This is the last gear in the wheel drive of a toy robot. It must drive the wheel through a slip clutch, because children force the wheels by hand. Everything is measured from the wheel's axis and the gear's back face.

- It meshes with an acetal pinion: 12 teeth, module 0.5, 20°, profile shift +0.3, centre distance 14.5 mm. The ratio is 46:12.
- The clutch, also acetal, is 1.45 mm thick and starts 0.95 mm from the back face. Its hub is 5.4 mm across. Four sprung noses stand at 75°, 105°, 255° and 285°; each is 2 mm wide, with flanks at 28° and its tip at a radius of 9.2 mm.
- The clutch must slip at about 80 N mm, alike in both directions, and the noses must ride out 0.4 mm.
- Fixed walls stand 0.2 mm behind the back face and 2.6 mm in front of it; the chamber's radius is 12.2 mm.

The drive is greased. We need 200,000 a year.

With 46 teeth and a profile shift of −0.3, the gear balances the pinion's +0.3 and keeps the 14.5 mm centre distance. It is 23.6 mm across. I mould it in PA6, since pinion and clutch are both acetal and unlike plastics wear less on each other.

The gear doubles as the outer half of the clutch. Its width is 2.4 mm, which leaves 0.2 mm on each side. A recess of 8.8 mm radius goes in from the front and leaves a web of 0.9 mm behind the clutch.

Twelve notches line the recess. The noses stand 30° and 150° apart, so with notches every 30° all four drop in together. The notches copy the noses' 28° flanks, alike on both sides.

Between notch and tooth root 1.5 mm of rim remains. At 80 N mm the teeth carry 80 / 11.5 = 7 N. The bore is 5.52 mm, so the gear turns freely on the hub while it slips.

The model, in build123d:

```python
"""Output gear."""

from math import acos, cos, pi, radians, sin, tan
from build123d import *

MODULE, SHIFT, BACKLASH = 0.5, 0.3, 0.15
OUTPUT_TEETH = 46
CLUTCH_R, CLUTCH_NOTCHES, CLUTCH_HUB = 8.8, 12, 5.4
CLUTCH_ARM = (7.5, 1.3)
NOSE_TURN = 75
DETENT, RAMP = 0.4, 28  # the noses ride out at 0.08 N m, 0.05 to 0.12 over the tolerances; the tyre skids at 0.017
OUTPUT_WIDTH, OUTPUT_WEB = 2.4, 0.9


def teeth(count, shift):
    """The outline of an involute gear, 20 degrees, with a tooth on +x."""
    pitch, alpha = MODULE * count / 2, radians(20)
    base, root, tip = pitch * cos(alpha), pitch - MODULE * (1.25 - shift), pitch + MODULE * (1 + shift) - 0.03
    involute = lambda r: tan(acos(min(base / r, 1))) - acos(min(base / r, 1))
    half = lambda r: (pi / 2 + 2 * shift * tan(alpha) - BACKLASH / 2 / MODULE) / count + involute(pitch) - involute(r)
    at = lambda k, r, way: (r * cos(2 * pi * k / count + way * half(r)), r * sin(2 * pi * k / count + way * half(r)))
    low, edges = max(base, root), []
    for k in range(count):
        for way in (-1, 1):
            edges.append(Edge.make_three_point_arc(at(k, low, way), at(k, (low + tip) / 2, way), at(k, tip, way)))
            if low > root:
                edges.append(Edge.make_line(at(k, root, way), at(k, low, way)))
        edges += [Edge.make_line(at(k, tip, -1), at(k, tip, 1)), Edge.make_line(at(k, root, 1), at(k + 1, root, -1))]
    return Face(Wire(edges))


def clutch_nose(grow=0):
    """A blunt wedge that points along +x, with the same ramp for both ways of turning."""
    tip, root = CLUTCH_R + DETENT + grow, CLUTCH_ARM[0] - CLUTCH_ARM[1] / 2 + 0.1
    return [(root, -1), (tip - tan(radians(RAMP)), -1), (tip, 0), (tip - tan(radians(RAMP)), 1), (root, 1)]


with BuildPart() as gear:
    extrude(teeth(OUTPUT_TEETH, -SHIFT), amount=OUTPUT_WIDTH, dir=(0, 0, 1))
    with BuildSketch(Plane.XY.offset(OUTPUT_WEB)):
        Circle(CLUTCH_R)
        with PolarLocations(0, CLUTCH_NOTCHES, NOSE_TURN):
            Polygon(*clutch_nose(0.02), align=None)
    extrude(amount=OUTPUT_WIDTH, mode=Mode.SUBTRACT)
    Cylinder(CLUTCH_HUB / 2 + 0.06, 5, mode=Mode.SUBTRACT)

result = gear.part
```
